We need the top cover of a window cleaning robot, 50,000 a year. It stands on a flat deck and hides an opening of 216 x 88 mm about the robot's centre, plus a bay 68 mm wide that reaches to y = -59. The deck is 2 mm thick, with 3.2 mm holes at (±104, ±66), each in a raised socket 6.3 mm wide and 1.5 mm high. Heights count from the deck's top. A fan motor, 42 mm across, ends 25 mm up at the centre. Two hand grips, 98 mm long, fill the flanks from about 40 to 63 mm either side of the middle. At x = 49.5 sits a button ring, 22 mm across, whose 25 mm flange has its top at 26.6. Its circuit board hangs from three points: (69, ±8) at 20.8 and (32.5, 0) at 18.6. A 20 mm speaker faces up at x = 90.5, its front at 18.5. Stay within 249 x 244 mm and 40 mm of height. It gets wet and should look good.

A visible shell with this many seats, in this number, is injection moulded in ABS, with 2 mm walls. The crown is 30 mm above the deck, which leaves 3 mm over the motor. At the foot the waist is 132 mm wide, enough to cover the bay at 59 mm, and it leans inward as it rises, so the flanks release from the mould and pass through the grips. Two openings follow the grips with 0.15 mm of gap.

Four bosses run from the crown down to the deck's holes, with 2.3 mm pilots for thread-forming screws from below, so no screw shows. Three smaller ones carry the button's board. Round the button hole, 22.2 mm wide, the wall is thickened down to a flat face for the ring's flange. A round wall locates the speaker at 20.2 mm, under eleven sound holes of 1.2 mm.

CAD program (CadQuery, mm):

```python
"""Raised cover. The deck's top, from which the brief counts heights, is at z = 45 here."""

import cadquery as cq
from math import copysign, cos, radians, sin, tan

WALL = 2
GAP = 0.15
DRAFT, LEAN = 1, 0.7  # degrees: on walls, and on ribs, bosses and bores
BOSS_D = 6
PILOT = 2.3
SMALL_BOSS_D = 4.6
SMALL_PILOT = 1.75
BOARD_T = 1.6
CORNERS = [(1, 1), (-1, 1), (-1, -1), (1, -1)]
DECK_Z = 45
TOP_Z = 75
FOOT = ([(0, 66), (33, 66.3), (50, 67.4), (65, 70), (80, 74.4), (95, 80)], (113.4, 76), 10, 21)
SHOULDER = ([(0, 38.5), (33, 40.7), (50, 44.6), (65, 51.4), (80, 60.5), (95, 70)], (111.5, 69.5), 8, 26)
FOOT_LAND, SHOULDER_Z, CREASE_R = 1, 76, 2.5
CROWN = [(0, 75), (40, 74.8), (64, 74.2), (80, 73), (97, 69), (111, 63.5), (126, 55)]  # x, z along the middle
CAMBER = 4  # how far the crown falls at 100 to either side
COVER_SCREWS = [(sx * 104, sy * 66) for sx, sy in CORNERS]
SPEAKER_X, SOUND_D, SOUND_PITCH, SOUND_COLUMNS = 90.5, 1.2, (2.4, 3.2), (4, 3, 4)
SPEAKER_D = 20
SPEAKER_Z = 63.5
GRIP_OUTLINE = [(0, 39.6), (18, 40.6), (33, 43.2), (42, 45.8), (45.5, 47.7), (47.6, 51.2), (48.8, 55), (47.5, 57.7), (43, 60.7), (38, 63.1), (30, 63.5), (15, 63.1), (0, 63)]
BUTTON_X = 49.5
BEZEL_D = 22
BEZEL_FLANGE_Z = (70.4, 71.6)
ANCHOR_T = 2.2
KEY_BOARD_Z = 62
KEY_SCREWS = [(BUTTON_X + 19.5, 8), (BUTTON_X + 19.5, -8), (BUTTON_X - 17, 0)]
KEY_Z = KEY_BOARD_Z + BOARD_T


def rounds(places, d, z0, z1, angle=0):
    """Bosses or holes along z, d across at z0; with an angle they narrow toward z1."""
    height, way = abs(z1 - z0), (0, 0, copysign(1, z1 - z0))
    far = d / 2 - height * tan(radians(angle))
    solid = cq.Solid.makeCone(d / 2, far, height) if angle else cq.Solid.makeCylinder(d / 2, height)
    planes = [cq.Plane((x, y, z0), (0.8, 0.6, 0), way) for x, y in places]
    return cq.Workplane(obj=cq.Compound.makeCompound([solid.moved(p.location) for p in planes]))


def screw_bosses(places, root, tip, depth, d=BOSS_D, pilot=PILOT):
    """Drafted bosses from root to tip, each with a pilot hole and a lead-in."""
    into = copysign(1, root - tip)
    return (
        rounds(places, d, tip, root, -LEAN)
        .cut(rounds(places, pilot, tip, tip + into * depth, LEAN))
        .cut(rounds(places, pilot + 0.6, tip, tip + into * 0.4, 45))
    )


def polar(r, angle):
    return r * cos(radians(angle)), r * sin(radians(angle))


def both_ways(half):
    """Points from -x to +x, from those of the right half, which start on the middle."""
    return [(-x, y) for x, y in half[:0:-1]] + list(half)


def hourglass(outline, z, inset=0):
    """The cover's outline at height z."""
    waist, (cx, cy), r, slope = outline
    r -= inset
    dx, dy = polar(r, 90 + slope)
    points = both_ways([(x, y - 1.2 * inset) for x, y in waist] + [(cx + dx, cy + dy)])
    side, mid_x, mid_y = cx + r, cx + r * 0.6, cy + r * 0.8
    return (
        cq.Workplane("XY", origin=(0, 0, z))
        .spline(points, tangents=[polar(1, -slope), polar(1, slope)])
        .threePointArc((mid_x, mid_y), (side, cy))
        .lineTo(side, -cy)
        .threePointArc((mid_x, -mid_y), (cx + dx, -cy - dy))
        .spline([(-x, -y) for x, y in points], tangents=[polar(1, 180 - slope), polar(1, 180 + slope)])
        .threePointArc((-mid_x, -mid_y), (-side, -cy))
        .lineTo(-side, cy)
        .threePointArc((-mid_x, mid_y), points[0])
        .close()
        .val()
    )


def cover_body(inset=0):
    """The raised cover as one solid; with an inset, the room under it."""
    sections = []
    for y, drop in ((-100, CAMBER), (0, 0), (100, CAMBER)):
        ridge = both_ways([(x, z - drop - inset * (1 + (x / 300) ** 2)) for x, z in CROWN])
        sections.append(
            cq.Workplane("XZ", origin=(0, y, 0))
            .spline(ridge)
            .lineTo(ridge[-1][0], 0)
            .lineTo(ridge[0][0], 0)
            .close()
            .val()
        )
    crown = cq.Solid.makeLoft(sections)
    walls = cq.Solid.makeLoft(
        [
            hourglass(FOOT, DECK_Z - bool(inset), inset),
            hourglass(FOOT, DECK_Z + FOOT_LAND, inset),
            hourglass(SHOULDER, SHOULDER_Z, inset),
        ],
        True,
    )
    return (
        cq.Workplane(obj=walls)
        .intersect(cq.Workplane(obj=crown))
        .faces(">Z")
        .edges()
        .fillet(CREASE_R - inset / 2)
    )


def grip_window(grow=0):
    """What a grip fills of the cover; it narrows downward."""
    sections = []
    for z, out in ((DECK_Z - 1, grow - 0.3), (SHOULDER_Z, grow + 0.25)):
        half = [(x + out * x / 44, y + out * (y - 52) / 11) for x, y in GRIP_OUTLINE]
        sections.append(
            cq.Workplane("XY", origin=(0, 0, z))
            .spline(half, tangents=[(1, 0), (-1, 0)])
            .spline([(-x, y) for x, y in half[::-1]], tangents=[(-1, 0), (1, 0)])
            .close()
            .val()
        )
    return cq.Workplane(obj=cq.Solid.makeLoft(sections, True))


def sound_holes():
    dx, dy = SOUND_PITCH
    return [(SPEAKER_X + (i - 1) * dx, (k - (n - 1) / 2) * dy) for i, n in enumerate(SOUND_COLUMNS) for k in range(n)]


speaker_seat = (
    rounds([(SPEAKER_X, 0)], SPEAKER_D + 2.8, SPEAKER_Z - 3, TOP_Z, -DRAFT)
    .cut(rounds([(SPEAKER_X, 0)], SPEAKER_D + 0.2, SPEAKER_Z - 3, SPEAKER_Z))
    .cut(rounds([(SPEAKER_X, 0)], SPEAKER_D - 1.2, SPEAKER_Z, TOP_Z, DRAFT))
)
inside = (  # bosses and seats
    screw_bosses(COVER_SCREWS, TOP_Z, DECK_Z, 17.5)
    .union(screw_bosses(KEY_SCREWS[:2], TOP_Z, KEY_Z + ANCHOR_T, 6.3, SMALL_BOSS_D, SMALL_PILOT))
    .union(screw_bosses(KEY_SCREWS[2:], TOP_Z, KEY_Z, 8.5, SMALL_BOSS_D, SMALL_PILOT))
    .union(rounds([(BUTTON_X, 0)], BEZEL_D + 3, BEZEL_FLANGE_Z[1], TOP_Z))
    .union(speaker_seat)
)

cover = cover_body().cut(cover_body(WALL).cut(inside))
for turn in (0, 180):
    cover = cover.cut(grip_window(GAP).rotate((0, 0, 0), (0, 0, 1), turn))
cover = cover.cut(rounds([(BUTTON_X, 0)], BEZEL_D + 0.2, SPEAKER_Z, TOP_Z + 1))
cover = cover.cut(rounds(sound_holes(), SOUND_D, SPEAKER_Z, TOP_Z))

result = cover
```
